All the power electronics of a lamp tower sit on one carrier inside its hexagonal base, 708 mm across inner flats with corners at 0, 60 … 300°. Datum: the base's axis, front toward −y, sizes in mm.

- Rests on ten M4 standoffs: six at radius 295 in the corners, four at (±90, ±60).
- Six ballasts, 43 by 240, centred at radius 242 along the walls at 30, 90 … 330°; fixing points 226 apart.
- Line filter: fixing points at (185, ±38).
- Two rails: points at x = ±140, on y = 140 and y = −15.
- Circuit board: six M3 standoffs at x = −75, 0 and 75, on y = −85 and −175.
- Press-in fixings: M4 studs need 4 mm holes, M3 standoffs 4.2 mm.
- Load about 4.5 kg, with jolts from sills. The ballasts give off about 80 W.
- 50 a year. No fixing may need access from below once the tray is in place.

Heat and weight both point to aluminium: a 2 mm sheet of 5052 spreads the ballasts' 80 W over its whole area and weighs about 1.4 kg. Ten supports keep the spans short, so it needs no folds.

The outline is a hexagon, 272 mm from centre to flat. It reaches 8.5 mm beyond the ballasts, and leaves 82 mm to the wall for air and wires. Its corners have a 20 mm radius and still reach 16 mm past the outer standoffs.

The laser cuts every hole. Eighteen are 4 mm, for press-in studs that hold ballasts, filter and rails, and six are 4.2 mm, for the board's press-in standoffs. With these fixed in the sheet, each unit is set on and screwed down from above. Ten 4.5 mm holes take the screws into the standoffs below.

CAD program (FreeCAD, mm):

```python
"""Tray."""

import math

import FreeCAD as App
import Part
from FreeCAD import Vector

CORNERS = range(0, 360, 60)
SIDES = range(30, 360, 60)
TRAY_T = 2
TRAY_APOTHEM = 272
TRAY_CORNER_R = 20
TRAY_POST_R = 295
TRAY_INNER_POSTS = (180, 120)
BALLAST_R = 242
BALLAST_HOLES = 226
RAIL_Y = 140
SOCKET_RAIL_Y = -15
RAIL_HOLES = 280
FILTER_AT = (185, 0)
FILTER_HOLES = 76
BOARD_Y = -130
BOARD_HOLES = (75, 90)
CLEAR = {3: 3.4, 4: 4.5, 5: 5.5, 6: 6.6, 8: 9, 12: 12.4, 16: 16.4, 22: 22.5}
STANDOFF_HOLE = {3: 4.2, 4: 7.1}


def around(angle, radius=0, z=0, along=0):
    """A place at an angle about the tower's axis, with x pointing outward."""
    turn = App.Placement(Vector(0, 0, 0), App.Rotation(Vector(0, 0, 1), angle))
    return turn * App.Placement(Vector(radius, along, z), App.Rotation())


def grid(pitch_x, pitch_y):
    return [(i * pitch_x / 2, j * pitch_y / 2) for i in (-1, 1) for j in (-1, 1)]


def flat(places):
    return [(p.Base.x, p.Base.y) for p in places]


TRAY_SPOTS = flat(around(a, TRAY_POST_R) for a in CORNERS) + grid(*TRAY_INNER_POSTS)
BALLAST_SPOTS = flat(around(a, BALLAST_R, 0, s * BALLAST_HOLES / 2) for a in SIDES for s in (-1, 1))
RAIL_SPOTS = [(s * RAIL_HOLES / 2, y) for y in (RAIL_Y, SOCKET_RAIL_Y) for s in (-1, 1)]
FILTER_SPOTS = [(FILTER_AT[0], FILTER_AT[1] + s * FILTER_HOLES / 2) for s in (-1, 1)]
TRAY_STUD_SPOTS = BALLAST_SPOTS + FILTER_SPOTS + RAIL_SPOTS
BOARD_HOLE_SPOTS = [(i * BOARD_HOLES[0], j * BOARD_HOLES[1] / 2) for i in (-1, 0, 1) for j in (-1, 1)]
BOARD_SPOTS = [(x, BOARD_Y + y) for x, y in BOARD_HOLE_SPOTS]


def hexagon(apothem, corner_r):
    centre_r = (apothem - corner_r) / math.cos(math.radians(30))
    arcs = []
    for a in CORNERS:
        place = around(a, centre_r)
        arcs.append([
            place.multVec(Vector(corner_r * math.cos(math.radians(t)), corner_r * math.sin(math.radians(t)), 0))
            for t in (-30, 0, 30)
        ])
    edges = []
    for i, arc in enumerate(arcs):
        following = arcs[(i + 1) % len(arcs)]
        edges.append(Part.Arc(*arc).toShape())
        edges.append(Part.LineSegment(arc[2], following[0]).toShape())
    return Part.Face(Part.Wire(edges))


tray = hexagon(TRAY_APOTHEM, TRAY_CORNER_R).extrude(Vector(0, 0, TRAY_T))
holes = []
for spots, d in ((TRAY_SPOTS, CLEAR[4]), (TRAY_STUD_SPOTS, 4), (BOARD_SPOTS, STANDOFF_HOLE[3])):
    for x, y in spots:
        holes.append(Part.makeCylinder(d / 2, TRAY_T + 2, Vector(x, y, -1)))

result = tray.cut(holes)
Part.show(result)
```
